This part hangs a sprung drive wheel under an AGV's chassis and carries 45 kg of the vehicle. Measured from its centre, with x along the axle, four M8 chassis bolts come from above at x = ±31, y = ±59 mm; two vertical 20 mm guide posts with tapped M8 ends hang below at x = 0, y = ±53, and two springs of 22 mm outside diameter push up from below at x = 0, y = ±20. Each post can bring 43 N m of bending in any direction, and each spring 345 N. The motor's cable runs under the chassis bolt at x = -31, y = -59 and rises to within 3 mm of the plate when the suspension is fully compressed. The chassis is open above the posts, 40 mm wide and 15 mm high. Indoor use, 2,000 a year.

Two posts, each bringing 43 N m, decide the thickness. I take 22 mm of 6061: each post stands in a socket 10 mm deep, which leaves 12 mm above it for an M8 screw through a 9 mm hole. The screw heads may stand proud, because the chassis is open there, so the plate needs no counterbores.

The chassis bolts get M8 threads right through, 22 mm long, well over twice their diameter, so aluminium holds them without inserts. No bolt may reach more than 22 mm into the plate, because one that sticks out below can chafe the motor's cable. The springs sit in 23 mm pockets 5 mm deep, which keep them upright; a 16 mm hole runs on through the plate above each.

The outline is 146 x 80 mm, leaving 10 mm of metal beyond the post sockets, with 5 mm chamfers at the corners. It is a plain prism with holes from two sides, so it is milled from sawn billet in two set-ups. Sockets and spring pockets are cut from the same side, which keeps the posts parallel.

CAD program (CadQuery, mm):

```python
"""Mounting plate."""

import cadquery as cq

LEAD = 0.5
PLATE_W = 80
PLATE_L = 146
PLATE_T = 22
PLATE_CORNER = 5
MOUNT_D, MOUNT_PITCH = 8, (62, 118)  # tapped M8 right through for the chassis bolts
ACCESS_D = 16
POST_RECESS, POST_HOLE, SPRING_RECESS = 10, 9, 5  # the posts' sockets take their bending
POST_D = 20
POST_Y = 53
POST_PLAY = 0.05
SPRING_Y = 20
SPRING_POCKET_D = 23
POSTS, SPRINGS = [(0, -POST_Y), (0, POST_Y)], [(0, -SPRING_Y), (0, SPRING_Y)]


plate = (
    cq.Workplane("XY")
    .box(PLATE_W, PLATE_L, PLATE_T, centered=(True, True, False))
    .edges("|Z")
    .chamfer(PLATE_CORNER)
    .faces(">Z")
    .workplane(origin=(0, 0, 0))
    .rarray(*MOUNT_PITCH, 2, 2)
    .cskHole(MOUNT_D, MOUNT_D + 2 * LEAD, 90)
    .pushPoints(SPRINGS)
    .cskHole(ACCESS_D, ACCESS_D + 2 * LEAD, 90)
)

# post sockets and spring pockets, from below
plate = (
    plate.faces("<Z")
    .workplane(origin=(0, 0, 0))
    .pushPoints(POSTS)
    .cboreHole(POST_HOLE, POST_D + POST_PLAY, POST_RECESS)
    .pushPoints(SPRINGS)
    .circle(SPRING_POCKET_D / 2)
    .cutBlind(-SPRING_RECESS)
)

# chamfered mouths of the sockets and pockets
result = (
    plate.faces("<Z")
    .edges("%CIRCLE")
    .filter(lambda e: e.radius() > MOUNT_D)
    .chamfer(LEAD)
)
```
